- 60,000 a year, six per feeder: each seals the foot of a bottomless food cell that slides over a steel pan.
- Datum: the pan's top face, z = 0, on the cell's axis.
- Cell: 62 mm bore, 65.4 mm outside, foot at z = 2. Ribs start 5 mm above the foot.
- Neighbouring cells have the same seal at 69.4 mm centre distance; they must not touch.
- Cells move sideways at about 21 mm/s, with 85 g of wet food and gravy inside.
- A plunger's soft scraper, 63.8 mm across, passes down through the cell over an outlet in the pan. The outlet's edge is sunk 1.6 mm.
- The pan is held at a fixed distance. The seal must not creep up the cell, and comes off by hand for washing.
- Food contact at 1 to 7 °C.

Gravy should help the seal, so the lip leans inward. Liquid in the cell then presses it onto the pan, and its edge scrapes the steel as the cell moves. The lip is about 0.5 mm thick and hangs to z = -0.7 when free, so the pan bends it by 0.7 mm. Over the outlet it straightens, but the sunken edge stays below it.

That bending pushes the ring upward. A ledge of 63.8 mm bore seats against the cell's foot and takes the push, so the sleeve's light grip, a 65 mm bore on 65.4 mm, only has to stop it falling off. The sleeve is 5 mm high, up to the ribs.

Outside, the ring reaches 68.8 mm, which leaves 0.6 mm to the next one, and about 0.2 mm once both are stretched on. The lip's tip stands slightly inside the scraper's path, and both are soft enough to give way.

Silicone is pressed to shape, and the lip strips off the core.

CAD program (CadQuery, mm):

```python
"""Cell seal. Silicone ring that is stretched onto a cell's foot, and seats on it with a ledge. Its lip leans inward, so the gravy presses it shut and it scrapes the pan."""

import cadquery as cq

THIN = 2
LINER_Z = 133
FLOOR = LINER_Z + THIN  # underside of the plate that the pan lies on
PLATE_T, SHEET = 5, 0.5
PAN_Z = FLOOR + PLATE_T
PAN_TOP = PAN_Z + SHEET
CELL_Z = 142.5
CELL_D = 62
SLEEVE_H, LIP_SET = 5, 0.7  # of the silicone seals: their grip, and how far their lips are bent
SCRAPER_D = 63.8

r, foot, ledge = CELL_D / 2, CELL_Z - PAN_TOP, SCRAPER_D / 2
seal = (
    cq.Workplane("XZ")
    .polyline([
        (r + 1.5, foot + SLEEVE_H),
        (r + 2.7, foot + SLEEVE_H),
        (r + 3.4, foot),
        (r + 3.4, 1.4),
        (r + 0.6, -LIP_SET),
        (r + 0.3, 0.45 - LIP_SET),
        (r + 2.8, 1.65),
        (ledge, 1.4),
        (ledge, foot),
        (r + 1.5, foot),
    ])
    .close()
    .revolve(360, (0, 0, 0), (0, 1, 0))
)

result = seal
```
